At two joints of a robot arm a 20 mm cable bundle has to leave the housing, pass the swinging upper arm and point straight across the joint's axis. The part stands on a flat Ø76 seat, which at one joint is sunk 2 mm into the wall, around a Ø36 hole, 136 mm from that axis, with three M5 threads on Ø62: one on the side away from the axis, the others 110° to either side of it. A rubber grommet's Ø41 × 3 mm collar lies on the seat and must be held down. At the other end an M32 × 1.5 gland with 8 mm of thread looks at the axis from 98 mm above the seat, because the arm's hub turns below it, within 85 mm of the axis and up to 74 mm high. Plugs of up to 14 × 10 or 17 × 7 mm, on nine cables of 3 to 6.5 mm, pass through one at a time, the cables lie still inside, and 600 pieces a year are needed for dusty indoor use.

A smooth bent passage with a foot and a threaded end suits a cored sand casting in A356. Turned parts would need a joint in the bend.

The pipe is Ø40 outside and Ø28 inside. That leaves 4 mm of wall around the M32 thread, and 8 mm beside the bundle. A plug needs more than that, but the cables are still loose when it is fed: a 14 × 10 mm plug against the wall leaves some 365 mm² of the bore beside it, and the other eight cables fill 185 mm² at most, so the last plug passes too. It rises 98 mm and turns on a 26 mm radius, so its mouth ends 94 mm from the axis, outside the hub's circle.

The Ø74 foot is 6 mm thick under the screws. Its skin slopes up to the pipe there, so each M5 hole gets a Ø10 flat seat. A recess of Ø43 × 2.5 mm takes the 3 mm collar and squeezes it by 0.5 mm, which seals the foot without another gasket.

Only the foot, the recess, the mouth's end face, on which the gland seats, the thread and the screws' holes and seats are machined.

The model, in FreeCAD:

```python
"""Cable duct."""

import math

import FreeCAD as App
import Part
from FreeCAD import Vector

CLEARANCE = {2.5: 2.9, 3: 3.4, 4: 4.5, 5: 5.5, 6: 6.6, 8: 9, 10: 11, 14: 15.5}


def polar(r, angle):
    return r * math.cos(math.radians(angle)), r * math.sin(math.radians(angle))


DUCT_D = 40
DUCT_BORE = 28
DUCT_BEND = 26
DUCT_NOSE = 16
DUCT_SEAT_Y = 58
DUCT_Y = 156
DUCT_FOOT = (74, 6)
DUCT_BOLTS = [polar(31, angle) for angle in (0, 110, -110)]
GROMMET_COLLAR = (41, 3)
GROMMET_SQUEEZE = 0.5
GLAND_THREAD = (32, 1.5, 8)
DUCT_TOP = DUCT_Y - DUCT_SEAT_Y
STEM = DUCT_TOP - DUCT_BEND  # where the bend starts


def duct_elbow(d):
    """The bend and the nose, on top of the straight stem."""
    circle = Part.Circle(Vector(0, 0, STEM), Vector(0, 0, 1), d / 2)
    section = Part.Face(Part.Wire(circle.toShape()))
    bend = section.revolve(Vector(-DUCT_BEND, 0, STEM), Vector(0, -1, 0), 90)
    nose = Part.makeCylinder(d / 2, DUCT_NOSE, Vector(-DUCT_BEND, 0, DUCT_TOP), Vector(-1, 0, 0))
    return [bend, nose]


def duct_skin():
    """Its foot lies on z = 0, and its mouth looks along -x, at the joint's axis."""
    d, rim = DUCT_FOOT
    points = [(0, 0), (d / 2, 0), (d / 2, rim - 1), (DUCT_D / 2, 2 * rim), (DUCT_D / 2, STEM), (0, STEM), (0, 0)]
    section = Part.Face(Part.makePolygon([Vector(x, 0, z) for x, z in points]))
    stem = section.revolve(Vector(0, 0, 0), Vector(0, 0, 1), 360)
    neck = [e for e in stem.Edges if abs(e.CenterOfMass.z - 2 * rim) < 0.001]
    stem = stem.makeFillet(6, neck)
    return stem.multiFuse(duct_elbow(DUCT_D)).removeSplitter()


duct = duct_skin()
passage = Part.makeCylinder(DUCT_BORE / 2, STEM).multiFuse(duct_elbow(DUCT_BORE)).removeSplitter()
duct = duct.cut(passage)

# Recess for the grommet's collar
duct = duct.cut(Part.makeCylinder((GROMMET_COLLAR[0] + 2) / 2, GROMMET_COLLAR[1] - GROMMET_SQUEEZE))

# Mouth for the gland
mouth = Vector(-DUCT_BEND - DUCT_NOSE, 0, DUCT_TOP)
for d, depth in [(GLAND_THREAD[0], 11), (GLAND_THREAD[0] - GLAND_THREAD[1], 14)]:
    duct = duct.cut(Part.makeCylinder(d / 2, depth, mouth, Vector(1, 0, 0)))

# Bolt holes, with a flat seat cut into the skin round each hole
for x, y in DUCT_BOLTS:
    hole = Part.makeCylinder(CLEARANCE[5] / 2, DUCT_FOOT[1], Vector(x, y, 0))
    seat = Part.makeCylinder(10 / 2, 6, Vector(x, y, DUCT_FOOT[1]))
    duct = duct.cut(hole.fuse(seat))

result = duct.removeSplitter()
Part.show(result)
```
